We need a bracket that holds a 26 mm cable harness on either side of a robot's waist joint, so that the free length between takes the ±170° of twist. One design has to serve both places, 800 a year in all.

The harness sits in a bought rubber-lined clip. Its tab takes one M5 screw, 20 mm from the harness's axis, and that axis lies 14.8 mm in front of the face on which the tab bears. Measure from the iron face that the bracket is fixed to. In the lower place this is a ceiling: the harness runs level, with its axis 60 mm below it. In the upper place it is a floor: the harness rises square to it, and the clip's middle is 40 mm above. Allow for a pull of 50 N in any direction.

One hole can serve both places if the clip is turned a quarter. With the screw 40 mm from the mounting face, a clip that points away from the face puts the harness at 60 mm, and a clip turned sideways holds it upright at 40 mm.

So the part is a plain angle, laser-cut from 3 mm DC01 sheet, bent once and zinc-plated. It is 20 mm wide, with a 48 mm leg and a 34 mm foot. A pull of 50 N at the harness's axis bends the leg by about 50 × 57 N mm. Over 20 × 3²/6 = 30 mm³ that is 95 MPa, below the 140 MPa at which this soft steel may start to yield.

Two M5 screws hold the foot, 15 and 27 mm from the heel, so that the twisting harness cannot swing it round. The first leaves room for its head beside the 3 mm inner bend. The foot's free corners are cut off at 3 mm.

CAD program (CadQuery, mm):

```python
"""Harness stay."""

import cadquery as cq

CLEAR = {3: 3.4, 4: 4.5, 5: 5.5, 6: 6.6, 8: 9, 10: 11}

# a clip's bracket; the last: where its leg takes the clip's screw
foot, width, height, thick = 34, 20, 48, 3
holes = [(-15, 0), (-27, 0)]
m = 5
clip = (0, 40)

r = thick

# An angle with its heel at the origin: the foot runs to -x, the leg up.
angle = (
    cq.Workplane("XZ")
    .moveTo(-foot, 0)
    .lineTo(-(r + thick), 0)
    .tangentArcPoint((0, r + thick), relative=False)
    .lineTo(0, height)
    .lineTo(-thick, height)
    .lineTo(-thick, thick + r)
    .tangentArcPoint((-thick - r, thick), relative=False)
    .lineTo(-foot, thick)
    .close()
    .extrude(width / 2, both=True)
    .edges("|Z")
    .edges("<X")
    .chamfer(thick)
)

foot_holes = cq.Workplane("XY").pushPoints(holes).circle(CLEAR[m] / 2).extrude(5, both=True)
clip_hole = cq.Workplane("YZ").center(*clip).circle(CLEAR[5] / 2).extrude(5, both=True)

result = angle.cut(foot_holes).cut(clip_hole)
```
